In a three-stage planetary gearbox, this piece collects torque from three planets behind it and drives three planets in front.
- Rear planets: 3.5 mm wide, on pins of 3.012 mm diameter, 7.2 mm off the axis at 120°.
- Front planets: 17 teeth, module 0.5, 20°, shift 0.1, 3.5 mm wide, also at 7.2 mm. With a fixed ring of 46 teeth they must give 5.18:1.
- There is 2.5 mm between front and rear planets. Another carrier's plate lies 3.7 mm ahead of this one's front face.
- The ring's tooth tips lie on 22.3 mm.
- Peak torque is 0.63 N m; no bearing is available.
- 20,000 a year, greased, indoors.

A plate and a gear on one axis, with three holes and no undercut, suit pressing and sintering. Made in one piece, they need no joint to carry the torque.

The ratio fixes the front gear at 11 teeth, since 1 + 46/11 = 5.18. A profile shift of 0.34 matches the 7.2 mm centre distance and thickens the small teeth. At 0.63 N m each mesh carries 0.63/(3 × 0.00275) = 76 N. With no bearing, the gear centres itself among its three planets, so the plate is 20.6 mm across and stays 0.85 mm clear of the ring.

The plate is 2.3 mm thick, which leaves 0.1 mm of play on each side. Its 3 mm holes grip the pins by 0.012 mm and have 1.6 mm of rim outside them. The gear is 3.6 mm long, 0.1 mm short of the next plate. Its free end has a 0.3 mm lead-in that ends in a small flat, as a punch needs.

CAD program (FreeCAD, mm):

```python
"""First carrier."""

import FreeCAD as App
import Part
from FreeCAD import Vector
from math import acos, cos, degrees, pi, radians, sin, tan

LEAD_IN = 0.3
PUNCH_LAND = 0.15  # the flat in which a sintered chamfer ends
FLOAT = 0.1  # axial play beside each turning piece
MODULE, PRESSURE_ANGLE = 0.5, 20
THINNING = 0.04  # off each tooth: 0.08 of backlash in a mesh
ROOT_FILLET = 0.15
FAST_SUN = (11, 0.34)
FAST_ORBIT = 7.2
FAST_W = 3.5
PLANETS = 3
PIN_HOLE = 3
CARRIER_D, CARRIER_T = 20.6, 2.3


def polar(r, angle):
    return Vector(r * cos(radians(angle)), r * sin(radians(angle)), 0)


def tip_radius(gear):
    return MODULE * (gear[0] / 2 + gear[1] + 1)


def root_radius(gear):
    return tip_radius(gear) - 2.25 * MODULE


def spline(points):
    curve = Part.BSplineCurve()
    curve.interpolate(points)
    return curve.toShape()


def gear_outline(gear, thinning=THINNING):
    """Involute teeth, the first on +x, as a face."""
    teeth, shift = gear
    root_r, tip_r = root_radius(gear), tip_radius(gear)
    alpha, pitch = radians(PRESSURE_ANGLE), 360 / teeth
    base_r = MODULE * teeth / 2 * cos(alpha)

    def half_tooth(r):
        roll = acos(min(1, base_r / r))
        return degrees((pi / 2 + 2 * shift * tan(alpha) - thinning / MODULE) / teeth + tan(alpha) - alpha - tan(roll) + roll)

    foot_r = max(base_r, root_r + ROOT_FILLET)
    radii = [foot_r + (tip_r - foot_r) * (k / 4) ** 1.5 for k in range(5)]
    edges = []
    for middle in (k * pitch for k in range(teeth)):
        rising, falling = [[polar(r, middle + side * half_tooth(r)) for r in radii] for side in (-1, 1)]
        gap = falling[0], polar(root_r, middle + pitch / 2), polar(foot_r, middle + pitch - half_tooth(foot_r))
        edges += [
            spline(rising),
            Part.Arc(rising[-1], polar(tip_r, middle), falling[-1]).toShape(),
            spline(falling[::-1]),
            Part.Arc(*gap).toShape(),
        ]
    return Part.Face(Part.Wire(edges))


def lead_in(r, z, side, inward, land):
    """The ring that a chamfer takes off the edge at radius r on the face z. side: 1 for tooth tips, -1 for a bore; inward: the way into the piece along z."""
    start, past, deep = r - side * (LEAD_IN + land), r + side * LEAD_IN, z + inward * LEAD_IN
    profile = [(start, z), (r - side * land, deep), (past, deep), (past, z), (start, z)]
    face = Part.Face(Part.makePolygon([Vector(x, 0, h) for x, h in profile]))
    return face.revolve(Vector(0, 0, 0), Vector(0, 0, 1), 360)


sun = FAST_SUN
width = FAST_W

part = Part.makeCylinder(CARRIER_D / 2, CARRIER_T)
for k in range(PLANETS):
    part = part.cut(Part.makeCylinder(PIN_HOLE / 2, CARRIER_T, polar(FAST_ORBIT, k * 360 / PLANETS)))
part = part.fuse(gear_outline(sun).extrude(Vector(0, 0, -width - FLOAT))).removeSplitter()
part = part.cut(lead_in(tip_radius(sun), -width - FLOAT, 1, 1, PUNCH_LAND))

result = part
Part.show(result)
```
